- Forms the narrow, widening start of a trumpet's air way and holds two outer pieces in line.
- Datum: floor of the receiver's pocket; distances run with the air.
- Receiver: air bore 8.1 mm up to the floor, then a pocket 11.2 mm in diameter.
- Leadpipe: 12 mm outside, 11.2 mm bore, starting 10.5 mm from the datum; its first bend starts at 65.5 mm.
- Soft-soldered into both, and the main link between them.
- Load: up to 1 N m of bending from the player's finger pulling on the instrument.
- Wet breath, 0.2 bar. Hidden once fitted.
- 500 a year.

This piece has to be a joint and an air way at once. Its outside is a plain 11.1 mm cylinder, which leaves 0.1 mm on the diameter for solder in both pieces. At 64 mm long it stops 1.5 mm before the leadpipe's bend and lies 53.5 mm inside that pipe.

The bore continues the receiver's 8.1 mm for 39 mm, then opens evenly to 10.5 mm at the end. Stopping there leaves a 0.3 mm edge that can still be turned, and only a small step out to the 11.2 mm pipe.

Where the two outer pieces meet, the wall is 1.5 mm. Bending of 1 N m on a section modulus of 96 mm³ gives about 10 MPa, which is low for brass. The shape is round and straight, so it is turned and bored from free-cutting brass bar.

The part in OpenSCAD (millimetres):

```openscad
// Mouthpipe.

$fn = 96;

LONG_BORE = 11.2;
LAP_PLAY = 0.1;
// the leadpipe's narrow, tapering start, turned and soldered into it and the receiver
MOUTHPIPE = 64;
MOUTHPIPE_TAPER = 25;
MOUTHPIPE_END = 10.5;
SHANK_BORE = 8.1;

r = (LONG_BORE - LAP_PLAY) / 2;
bore = SHANK_BORE / 2;

rotate_extrude()
    polygon([
        [bore, 0],
        [r, 0],
        [r, MOUTHPIPE],
        [MOUTHPIPE_END / 2, MOUTHPIPE],
        [bore, MOUTHPIPE - MOUTHPIPE_TAPER],
    ]);
```
